A robot's tail is a cage between two side plates 50 mm apart, driven up and down from one side; this is the other side, which only turns on a bearing. In mm from the pitch axis, x rearward and y up, posts 6 across with M3 threads meet it at (40, 10), (64, 10) and (94, -13), and the bearing is 8 across and 4 wide, with a flange of 9.5 x 1 on the inner side and a pivot screw, head 5.7 x 1.65, put in from outside. Its share of the tail's weight is about 1 N, it must stay within 15 ahead of the axis to clear the body, and 200 are made a year for indoor use.

The load is tiny, so low mass and a good bearing seat matter more than strength. I rout the plate from 5 mm ABS sheet.

The seat is reamed to 7.95 mm for a press fit. The flange stops on the inner face, where a small chamfer helps the bearing in. Beyond the flange the bearing fills 3 mm of the plate, and the screw head lies in the remaining 2 mm, just below the outer face.

Round the axis the plate has a 12.5 mm radius, inside the 15 mm allowed. Behind that it widens to join the three posts, and ends 104 mm from the axis. The post holes are 3.2 mm, to leave the post ends a broad seat.

Seven round windows, 11 to 16 mm across, take out about 1,030 mm2, or 5 g of plastic. They leave full material round the seat and the posts.

The model, in FreeCAD:

```python
"""Tail bearing plate."""

import FreeCAD as App
import Part
from FreeCAD import Vector
from math import asin, atan2, copysign, cos, degrees, dist, pi, radians, sin

PLATE = 5  # black plastic sheet
M3_CLOSE = 3.2  # under a post, for a broad seat
LEAD_IN = 0.3
BEARING_SEAT = 7.95  # press fit for F693ZZ; its flange and the pivot screw keep it in
BOSS_R = 12.5
TAIL_PLATE = [(0, 0, BOSS_R), (14, -26, -14), (58, -11, 26), (98, -14, 6), (52, -20, 37), (18, 45, -34)]
TAIL_SPACERS = [(40, 10), (64, 10), (94, -13)]
TAIL_WINDOWS = [(22, -2, 15), (52, 4, 15), (49, -27, 11), (67, -26, 12), (71, -2, 13), (41, -11, 16), (81, -16, 13)]  # x, y, diameter


def polar(r, angle, about=(0, 0)):
    return about[0] + r * cos(radians(angle)), about[1] + r * sin(radians(angle))


def outline(circles):
    """The face inside arcs of these circles and their common tangents."""
    runs = []
    for a, b in zip(circles, circles[1:] + circles[:1]):
        heading = atan2(b[1] - a[1], b[0] - a[0]) - asin((b[2] - a[2]) / dist(a[:2], b[:2]))
        start, end = [Vector(*polar(c[2], degrees(heading) - 90, c), 0) for c in (a, b)]
        runs.append((start, end, heading, b))
    edges = []
    for (start, end, heading, circle), following in zip(runs, runs[1:] + runs[:1]):
        # a positive radius turns left, a negative one right
        turn = (following[2] - heading) % copysign(2 * pi, circle[2])
        middle = Vector(*polar(circle[2], degrees(heading + turn / 2) - 90, circle), 0)
        edges += [Part.LineSegment(start, end).toShape(), Part.Arc(end, middle, following[0]).toShape()]
    return Part.Face(Part.Wire(edges))


def holes(piece, points, d):
    return piece.cut([Part.makeCylinder(d / 2, PLATE, Vector(x, y, 0)) for x, y in points])


def lead_in(piece, d, *heights):
    """Chamfers the mouths of the seats of diameter d on the faces at these heights."""
    mouths = [
        e for e in piece.Edges
        if isinstance(e.Curve, Part.Circle)
        and abs(2 * e.Curve.Radius - d) < 0.001
        and round(e.Curve.Center.z, 2) in heights
    ]
    return piece.makeChamfer(LEAD_IN, mouths)


def tail_side():
    side = outline(TAIL_PLATE).extrude(Vector(0, 0, PLATE))
    side = holes(side, TAIL_SPACERS, M3_CLOSE)
    for x, y, d in TAIL_WINDOWS:
        side = holes(side, [(x, y)], d)
    return side


plate = holes(tail_side(), [(0, 0)], BEARING_SEAT)
plate = lead_in(plate, BEARING_SEAT, PLATE)

result = plate
Part.show(result)
```
